When air opens this vacuum valve, something inside the closing spring has to stop the piston after 15 mm, before the coils close at about 23 mm. Taking distances down from the inner face of the 304 cylinder top, on its axis, a 13.9 mm pilot with a 3.2 mm vent through it projects 2.5 mm, and the steel piston disc waits at 43 mm, carrying a 12 mm washer, an M6 nut and a stud that stands 13.5 mm above the disc; the spring round all this is 25.5 mm outside, of 2.2 mm wire, and air from its space must always reach the vent. Plan for 1,500 a year, each taking 300,000 stops at 177 N (piston at 5.5 bar 346 − spring 156 − bellows 13) and 150 °C bakes, and staying with the top when the cylinder comes off.

The stop's length follows from the stroke: 43 − 15 = 28 mm, which leaves the spring 5 mm short of closing. A plain sleeve does this, made from 304 tube so that it can be tacked to the cylinder top. It is bored, faced and chamfered on the lathe, then cross drilled.

The 14 mm bore fits the pilot with 0.1 mm play and clears the rising washer by 1 mm all round. The 19 mm outside diameter leaves 1.05 mm to the spring's 21.1 mm inside, close enough to guide it.

Both ends have a 1.5 mm outside chamfer, so the sleeve fits either way up. The upper one holds the tack welds clear of the spring. The lower one leaves a 1 mm wide land, which carries 177 / 47 = 3.8 MPa.

With the piston against that land, the sleeve's end is closed. A 2 mm hole through both walls at mid-length still joins the spring's space to the vent.

The part in FreeCAD (millimetres):

```python
"""Spacer."""

import FreeCAD as App
import Part
from FreeCAD import Vector

LEAD_IN = 1.5
BODY_FLANGE_T = 5
BELLOWS_FLANGE_T = 4.5
SEAT_T = 7.5
STROKE = 15
SLOT_FLOOR = 11
SHOULDER = 51
BONNET_T = 16
CYL_FLANGE_T = 6
CYL_HEIGHT = 49
TOP_T = 2
TOP_SPIGOT = 1
DISC_T = 2.5
SPACER_D = 19
SPACER_BORE = 14
SPACER_HOLE = 2
SHELL_AT, BODY_FLANGE_AT = 32.5, 70
SEAT_AT = SHELL_AT + SEAT_T
BODY_TOP = BODY_FLANGE_AT + BODY_FLANGE_T
BONNET_AT = BODY_TOP + BELLOWS_FLANGE_T
CYL_FLANGE_AT = BONNET_AT + BONNET_T
BOLTS_AT = CYL_FLANGE_AT + CYL_FLANGE_T
TOP_AT = BOLTS_AT + CYL_HEIGHT - TOP_T
SHAFT_AT = SEAT_AT + SLOT_FLOOR
PISTON_AT = SHAFT_AT + SHOULDER
SPRING_AT, SPRING_TOP = PISTON_AT + DISC_T, TOP_AT - TOP_SPIGOT
SPACER_AT = SPRING_AT + STROKE
SPACER_LENGTH = SPRING_TOP - SPACER_AT

# Half section in the YZ plane, with the lead-ins at both ends
profile = Part.makePolygon([
    Vector(0, SPACER_BORE / 2, 0),
    Vector(0, SPACER_D / 2 - LEAD_IN, 0),
    Vector(0, SPACER_D / 2, LEAD_IN),
    Vector(0, SPACER_D / 2, SPACER_LENGTH - LEAD_IN),
    Vector(0, SPACER_D / 2 - LEAD_IN, SPACER_LENGTH),
    Vector(0, SPACER_BORE / 2, SPACER_LENGTH),
    Vector(0, SPACER_BORE / 2, 0),
])
spacer = Part.Face(profile).revolve(Vector(0, 0, 0), Vector(0, 0, 1), 360)

hole = Part.makeCylinder(SPACER_HOLE / 2, 2 * SPACER_D,
                         Vector(-SPACER_D, 0, SPACER_LENGTH / 2), Vector(1, 0, 0))
result = spacer.cut(hole)  # joins the spring's room to the vent

Part.show(result)
```
